- Covers the left track of an indoor camera robot, holds its wheels' outer ends and carries half the head: 50 N down.
- Datum: floor, robot's middle; x left, y back, z up, mm.
- Axles: y ±35, z 18. Track: x 21.9 to 50.5, radius 18. The fender drops over the finished track.
- Front wheel's hub, Ø6.2, ends at x 54.2 and needs a bearing. Middle wheel's hub, Ø9, ends at x 51.8 and must be kept on.
- Rear hub cap: Ø15, x 54.2 to 55.7, on a Ø6.2 neck.
- Frame plate: x 19 to 20.8, y -48.7 to 41.0, top z 30.5. Its Ø4.2 bosses at x 15.8, y 0 and 33, reach z 33.4; the deck presses down at z 33.5.
- Head's saddle: radius 23.3 about x 37, z 19.3; its rail, 3 wide, y -3 to 15, bears down at x 37, z 42.3 with the 50 N. Its hook, 6 wide, enters at y -9.0 to -5.2 and slides 1.8 forward, its toe below z 40.3.
- 50,000 a year.

The fender has to drop over wheels that are already in place, so everything inside opens downward. I mould it in ABS, with drafted inner walls and slides for the side features.

The crown has a radius of 23 mm, 0.3 mm inside the head's saddle, and is 1.6 mm thick. The same section turns down over each end.

The front bearing is a 6.4 mm bore, about 2.3 mm long, with a flared slot below it. The hub slips in through the slot, and the floor's force then presses it up into the closed half. A thicker patch in the side plate, which also backs the finger scoop, keeps the middle wheel on. At the rear, a recess takes the hub cap and a 6.5 mm hole its neck.

The inner wall is notched for the frame plate. Two ears of 6.8 mm slip over the bosses and are clamped by the deck, so the fender needs no screws of its own. A slot of 6.4 × 4.3 mm in the crown admits the hook.

The part in CadQuery (millimetres):

```python
"""Left fender."""

import math
import cadquery as cq

DRAFT = 0.75
BOSS = 4.2
AXLE_Y, AXLE_Z = 35, 18
WHEEL_X = (21.7, 51.2)
HUB_D = 6.2
JOURNAL_X = 54.2
CAP_D = 15
CAP_X = (54.2, 55.7)
FRAME_END = 40.6
DRUM_R = 12.5
LUG_X, LUG_YS, LUG_Z, EAR_D = 15.8, (0, 33), (AXLE_Z + DRUM_R, 33.5), 6.8  # the frame's bosses, which pass through the fender's ears to the deck
FENDER_X = (19, 55.5)
LIP_Z, FENDER_END = 17, 35.5
CROWN_X, CROWN_R, CROWN_RISE, CROWN_WALL = 37, 23, 2.3, 1.6
FENDER_ROOM = (20.8, 53.2)
DISC_R, PLATE_Z, LIP_BLEND = 13.7, 4.8, 1
PANEL_TOP, PANEL_END, PANEL_DEPTH = 31.6, 29.4, 0.9
SCOOP = [(-15.5, 12), (12, 12), (12, 22.2), (-9, 22.2)]
HOOK_W, HOOK_Y, HOOK_Z, HOOK_TRAVEL = 6, (-10.8, -9.2, -7), (38.7, 40.3), 1.8  # toe, stem's front and back
UP = (0, 0, 1)
LEFT = (1, 0, 0)
RIGHT = (-1, 0, 0)
BOTH = (1, -1)


def lean(length, degrees=DRAFT):
    """How far a drafted face leans over its length."""
    return length * math.tan(math.radians(degrees))


def peg(at, way, d, length, draft=DRAFT):
    """A round boss or hole, d across at its start, that widens by its draft on its way."""
    at, way = cq.Vector(*at), cq.Vector(*way)
    if draft:
        return cq.Solid.makeCone(d / 2, d / 2 + lean(length, draft), length, at, way)
    return cq.Solid.makeCylinder(d / 2, length, at, way)


def block(xs, ys, zs):
    """A box between two values of each coordinate."""
    size = [abs(b - a) for a, b in (xs, ys, zs)]
    return cq.Workplane("XY", origin=(min(xs), min(ys), min(zs))).box(*size, centered=False)


def pad(at, size, length):
    """A rectangular rib that narrows by its draft on its way down."""
    width, depth = (s - 2 * lean(length) for s in size)
    return (
        cq.Workplane("XY", origin=at)
        .rect(*size)
        .workplane(offset=-length)
        .rect(width, depth)
        .loft(ruled=True)
    )


def height(r, u):
    """The other coordinate of a point on a circle."""
    return math.sqrt(r * r - u * u)


def hood(wall=0.0):
    """The fender above its lip: an arched section that runs straight between the wheels and turns down over each."""
    r, (x0, x1) = CROWN_R - wall, FENDER_X if not wall else (FENDER_ROOM[0] - 0.5, FENDER_ROOM[1] + 0.5)
    section = (
        cq.Sketch()
        .push([(CROWN_X, LIP_Z + CROWN_RISE)])
        .circle(r)
        .reset()
        .push([((x0 + x1) / 2, LIP_Z + r)])
        .rect(x1 - x0, 2 * r, mode="i")
        .reset()
    )
    if not wall:
        section = section.vertices("<X").vertices(">Y").fillet(1).reset()
    body = cq.Workplane("XZ", origin=(0, FENDER_END, 0)).placeSketch(section).extrude(2 * FENDER_END)
    for way in BOTH:
        body = body.union(
            cq.Workplane("XZ", origin=(0, way * FENDER_END, 0))
            .placeSketch(section)
            .revolve(90, (0, LIP_Z, 0), (-way, LIP_Z, 0))
        )
    return body


def fender_room():
    """The space that the track runs in, open downward."""
    (x0, x1), top = FENDER_ROOM, 45
    walls = (
        cq.Workplane("XZ", origin=(0, 80, 0))
        .polyline([(x0 - lean(24), -20), (x1 + lean(24), -20), (x1 - lean(top - 4), top), (x0 + lean(top - 4), top)])
        .close()
        .extrude(160)
    )
    return hood(CROWN_WALL).union(block(FENDER_X, (-70, 70), (-20, LIP_Z))).intersect(walls)


def frame_outline(gap):
    """The track frame's plate as it lies in the fender's notch, seen from the side; its rear edge slants to lead it in."""
    top, front, rear = AXLE_Z + DRUM_R, -AXLE_Y - DRUM_R - gap, FRAME_END + gap
    start = (front - lean(AXLE_Z), 0)
    return (
        cq.Sketch()
        .push([(-AXLE_Y, AXLE_Z)])
        .circle(DRUM_R + gap)
        .reset()
        .polygon([start, (rear + lean(top, 1), 0), (rear, top), (-AXLE_Y, top), (-AXLE_Y, AXLE_Z), (front, AXLE_Z), start])
    )


def make_left_fender():
    x0, x1 = FENDER_X
    floor = x1 - PANEL_DEPTH

    # Backing for the scoop, and the plain bearing of the drive wheel, 2.3 long and flared downward
    bore = HUB_D / 2 + 0.1
    bearing = (
        cq.Workplane("YZ", origin=(JOURNAL_X + 0.15, -AXLE_Y, AXLE_Z))
        .moveTo(bore, 0)
        .threePointArc((0, bore), (-bore, 0))
        .lineTo(-HUB_D / 2 - 0.15, -3)
        .lineTo(-HUB_D / 2 - 1.2, -15)
        .lineTo(HUB_D / 2 + 1.2, -15)
        .lineTo(HUB_D / 2 + 0.15, -3)
        .close()
        .extrude(-4)
    )
    inside = (
        fender_room()
        .cut(pad((x1 - 1, -2, 45), (5, 32), 35))
        .cut(pad((WHEEL_X[1] + 2, -AXLE_Y, 45), (3.8, 9.6), 30))
        .union(bearing)
    )

    panel = (
        cq.Workplane("XZ", origin=(0, PANEL_END, 0))
        .polyline([(floor, 0), (x1 + PANEL_DEPTH, 0), (x1 + PANEL_DEPTH, PANEL_TOP + 0.6), (floor, PANEL_TOP - 0.6)])
        .close()
        .extrude(2 * PANEL_END)
    )
    for way in BOTH:
        panel = panel.cut(peg((floor, way * AXLE_Y, AXLE_Z), LEFT, 2 * DISC_R + 0.6, 2, -40))

    scoop_floor = (
        cq.Workplane("XY")
        .polyline([(floor - 1.15, -16), (floor + 2, -16), (floor + 2, 11), (floor + 0.03, 11)])
        .close()
        .extrude(30)
    )
    scoop = (
        cq.Workplane("YZ", origin=(floor + 0.05 - 1.3, 0, 0))
        .polyline(SCOOP)
        .close()
        .extrude(2)
        .edges("|X")
        .edges(">Z")
        .edges("<Y")
        .fillet(5)
        .faces("<X")
        .edges()
        .chamfer(1.3)
        .intersect(scoop_floor)
    )

    # Blends between the discs and the lip
    blend_y = AXLE_Y + height(DISC_R + LIP_BLEND, AXLE_Z - LIP_Z + LIP_BLEND)
    plate = (
        cq.Sketch()
        .push([(AXLE_Y, AXLE_Z), (-AXLE_Y, AXLE_Z)])
        .circle(DISC_R)
        .reset()
        .push([(0, PLATE_Z + AXLE_Z / 2)])
        .rect(2 * AXLE_Y, AXLE_Z)
        .reset()
        .push([(0, LIP_Z - LIP_BLEND / 2)])
        .rect(2 * blend_y, LIP_BLEND)
        .reset()
        .push([(-blend_y, LIP_Z - LIP_BLEND), (blend_y, LIP_Z - LIP_BLEND)])
        .circle(LIP_BLEND, mode="s")
        .reset()
        .clean()
    )
    fender = (
        hood()
        .union(cq.Workplane("YZ", origin=(x0, 0, 0)).placeSketch(plate).extrude(x1 - x0))
        .cut(inside)
    )

    # Side plate: sunk panel, scoop, front disc and the hub cap's seat
    fender = (
        fender.cut(panel)
        .cut(scoop)
        .union(cq.Workplane(obj=peg((x1, -AXLE_Y, AXLE_Z), LEFT, CAP_D + 0.4, 0.5, -30)))
        .cut(peg((CAP_X[0], AXLE_Y, AXLE_Z), LEFT, CAP_D + 0.5, 2, 3))
        .cut(peg((CAP_X[0], AXLE_Y, AXLE_Z), RIGHT, HUB_D + 0.3, 2, 0))
    )

    # Inner wall: the notch that the track frame fills, and the ears for its bosses
    notch = frame_outline(0.1).polygon([(-52, 0), (0, 0), (0, LIP_Z), (-52, LIP_Z), (-52, 0)]).clean()
    fender = fender.cut(cq.Workplane("YZ", origin=(x0, 0, 0)).placeSketch(notch).extrude(3))
    z0, z1 = LUG_Z
    for y in LUG_YS:
        web = (
            cq.Workplane("XY", origin=(0, 0, z0))
            .polyline([
                (LUG_X, y - EAR_D / 2),
                (x0 + 0.6, y - EAR_D / 2 - 0.1),
                (x0 + 0.6, y + EAR_D / 2 + 0.1),
                (LUG_X, y + EAR_D / 2),
            ])
            .close()
            .extrude(z1 - z0)
        )
        fender = (
            fender.union(cq.Workplane(obj=peg((LUG_X, y, z0), UP, EAR_D, z1 - z0, 0)))
            .union(web)
            .cut(peg((LUG_X, y, z0), UP, BOSS + 0.15, z1 - z0, 0))
        )

    # Slot for the head's hook
    return fender.cut(
        block(
            (CROWN_X - HOOK_W / 2 - 0.2, CROWN_X + HOOK_W / 2 + 0.2),
            (HOOK_Y[1] - 0.1, HOOK_Y[2] + HOOK_TRAVEL + 0.2),
            (HOOK_Z[0], 45),
        )
    )


result = make_left_fender()
```
